A small screw clamp for banjo and mandolin necks needs a swinging jaw, 30,000 a year, that presses a rubber pad 1.6 mm thick and 14.4 mm wide against the rounded back of the neck. With the jaw nearly shut, and measured from its pivot with x along the opposing arm and y toward it, the pad's face has a radius of 17.4 mm about (21.4, 11.5) and then runs on straight to x = 33; the frame is 10.4 mm wide across a 4.2 mm hub at the pivot, where a 1.95 mm pin passes through, and 10 mm wide elsewhere. From this position the jaw swings 3° further shut and 22° open. A screw with a 2.3 mm flat tip pushes at 48° to x, on an axis 10.7 mm from the pivot, with up to 220 N against 100 N from the neck at x = 22; it bears on a steel leaf 0.2 mm thick and 8.5 mm wide, bent to a 3 mm inside radius about (10.6, -3.3) and hooked round a second 1.95 mm pin at (14.3, -8.7). Each pin has a straight knurl 2.1 mm across at one end, which holds it in one side of the jaw.

The jaw has to straddle the frame, back up the leaf and carry a curved pad. One die casting in aluminium A380 does all three, and the yearly number pays for its die.

It is 15 mm wide. A pocket 10.8 mm wide at the pivot leaves cheeks of 2.1 mm and about 0.25 mm of side play in all. The pocket widens by 2° a side toward the screw, so that one slide can draw it.

Its roof is closed and carries a ridge of 3 mm radius under the leaf, which puts the thrust 9.8 to 11.1 mm from the pivot. Toward the second pin the roof falls back 2.5° from the leaf, to make room for the hook.

The seat's radius is 19 mm: the pad's face plus its thickness. A rib 11 mm wide and 0.35 mm high locates the pad. Both 2 mm pin holes go straight through both cheeks, with countersinks of 2.5 mm at the outside that lead the pins in.

The model, in CadQuery:

```python
"""Jaw."""

from math import asin, atan2, cos, degrees, radians, sin, tan
import cadquery as cq

DRAFT = 2  # degrees, on the outside each way from the middle plane, and on the pocket's sides along the screw
SLANT = 48
SCREW_ARM = 10.7
SEAT_CENTRE, SEAT_R = cq.Vector(21.4, 11.5), 19
HEEL_ANGLE, TIP_RISE, TIP_RUN = 190, 7, 9.8
CHIN, BELLY, CORNER, CHEEK = (33, -8.4), (19.1, -11.5), (5.2, -12.4), (-0.2, -5.5)
EAR, WAIST, HEEL = (-3.4, 0.7), (0, 3.4), (0.3, 7)
CHIN_R, CORNER_R, EAR_R, WAIST_R, JAW_EDGE, SEAT_EDGE = 1.2, 3.4, 2.2, 3.4, 0.9, 0.4
POCKET_END = 17
JAW_W, POCKET_W, POCKET_R, POCKET_END_R = 15, 10.8, 0.8, 1.2
ANVIL, ANVIL_R = cq.Vector(10.6, -3.3), 3  # the rounded ridge of the pocket's roof that takes the screw's thrust
ROOF_ANGLE, ROOF_RUN, ROOF_R, ROOF_ARC = 124, 6.2, 20.2, 30  # the roof from there to the heel
ROOF_RELIEF = 2.5  # degrees by which the roof falls back from the leaf, to leave room for its hook
KEY_W, KEY_H, KEY_ANGLE, KEY_RUN = 11, 0.35, 197, 8  # a rib on the seat that keys the neck pad
PIVOT, ANCHOR = cq.Vector(0, 0), cq.Vector(14.3, -8.7)
PIN_HOLE = 2
RECESS_D = 2.5
RECESS_TAPER = 45
LEAF_T = 0.2


def polar(length, angle):
    return cq.Vector(length * cos(radians(angle)), length * sin(radians(angle)))


SPAN, RADII = ANCHOR - ANVIL, ANVIL_R + LEAF_T + PIN_HOLE / 2
SHORT_ANGLE = degrees(atan2(SPAN.y, SPAN.x) + asin(RADII / SPAN.Length))


def seat_points(start, lift=0, run=TIP_RUN):
    """The jaw's hollow seat from an angle near the heel to the tip, or a line that far above it:
    the arc's start, middle and end, then the tip."""
    end = 270 + TIP_RISE
    arc = [SEAT_CENTRE + polar(SEAT_R - lift, angle) for angle in (start, (start + end) / 2, end)]
    return [*arc, arc[-1] + polar(run, TIP_RISE)]


def key_rib():
    """Half of the rib on the jaw's seat."""
    start, middle, end, tip = seat_points(KEY_ANGLE, KEY_H, KEY_RUN)
    back_start, back_middle, back_end, back_tip = seat_points(KEY_ANGLE, -2 * KEY_H, KEY_RUN)
    return (
        cq.Workplane("XY")
        .moveTo(start.x, start.y)
        .threePointArc(middle, end)
        .lineTo(tip.x, tip.y)
        .lineTo(back_tip.x, back_tip.y)
        .lineTo(back_end.x, back_end.y)
        .threePointArc(back_middle, back_start)
        .close()
        .extrude(KEY_W / 2, taper=DRAFT)
    )


def follows(edge, line):
    """Whether an edge, in side view, runs along this line of an outline."""
    middle = edge.positionAt(0.5)
    return cq.Vertex.makeVertex(middle.x, middle.y, 0).distance(line) < 0.4


def jaw_pocket():
    # The room between the cheeks widens toward the screw, and its roof is closed from end to end
    outside, low_angle = -25, SHORT_ANGLE + ROOF_RELIEF
    anvil_start = ANVIL + polar(ANVIL_R, ROOF_ANGLE + 90)
    anvil_middle = ANVIL + polar(ANVIL_R, (ROOF_ANGLE + low_angle) / 2 + 180)
    anvil_end = ANVIL + polar(ANVIL_R, low_angle + 270)
    low = anvil_end + polar((POCKET_END - anvil_end.x) / cos(radians(low_angle)), low_angle)
    high = anvil_start + polar(ROOF_RUN, ROOF_ANGLE)
    heel = high + polar(2 * ROOF_R * sin(radians(ROOF_ARC / 2)), ROOF_ANGLE - ROOF_ARC / 2)
    pocket = (
        cq.Workplane("XY", origin=(0, 0, -JAW_W / 2))
        .moveTo(low.x, low.y)
        .lineTo(anvil_end.x, anvil_end.y)
        .threePointArc((anvil_middle.x, anvil_middle.y), (anvil_start.x, anvil_start.y))
        .lineTo(high.x, high.y)
        .tangentArcPoint((heel.x, heel.y), relative=False)
        .lineTo(outside, heel.y)
        .lineTo(outside, outside)
        .lineTo(POCKET_END, outside)
        .close()
        .extrude(JAW_W)
        .edges(cq.selectors.NearestToPointSelector((low.x, low.y, 0)))
        .fillet(POCKET_END_R)
    )

    # The flat sides lean together along the screw
    reach = 50
    wide, narrow = (POCKET_W / 2 + s * reach * tan(radians(DRAFT)) for s in (1, -1))
    screw_plane = cq.Plane(
        origin=polar(SCREW_ARM, SLANT - 90), xDir=polar(1, SLANT), normal=polar(1, SLANT - 90)
    )
    wedge = (
        cq.Workplane(screw_plane)
        .workplane(offset=-reach)
        .polyline([(-reach, -wide), (reach, -narrow), (reach, narrow), (-reach, wide)])
        .close()
        .extrude(2 * reach)
    )
    return pocket.intersect(wedge).edges("not(|Z or <X or <Y or >Y)").fillet(POCKET_R)


def jaw_casting():
    start, middle, end, tip = seat_points(HEEL_ANGLE)
    seat = (
        cq.Workplane("XY")
        .moveTo(start.x, start.y)
        .threePointArc(middle, end)
        .lineTo(tip.x, tip.y)
        .wire()
        .val()
    )
    outline = (
        cq.Workplane("XY")
        .moveTo(start.x, start.y)
        .threePointArc(middle, end)
        .lineTo(tip.x, tip.y)
        .lineTo(*CHIN)
        .threePointArc(BELLY, CORNER)
        .threePointArc(CHEEK, EAR)
        .lineTo(*WAIST)
        .lineTo(*HEEL)
        .close()
        .val()
    )
    for corner, radius in ((CHIN, CHIN_R), (CORNER, CORNER_R), (EAR, EAR_R), (WAIST, WAIST_R)):
        nearest = cq.selectors.NearestToPointSelector((*corner, 0))
        outline = outline.fillet2D(radius, nearest.filter(outline.Vertices()))

    half = cq.Workplane("XY").add(outline).toPending().extrude(JAW_W / 2, taper=DRAFT)
    half = half.faces(">Z").edges().filter(lambda e: not follows(e, seat)).fillet(JAW_EDGE)
    half = half.edges("not <Z").filter(lambda e: follows(e, seat)).fillet(SEAT_EDGE)
    half = (
        half.faces(">Z")
        .workplane(origin=(0, 0, JAW_W / 2))
        .pushPoints([(PIVOT.x, PIVOT.y), (ANCHOR.x, ANCHOR.y)])
        .cskHole(PIN_HOLE, RECESS_D, 2 * RECESS_TAPER)
        .union(key_rib())
    )
    return half.mirror("XY", union=True).cut(jaw_pocket())


result = jaw_casting()
```
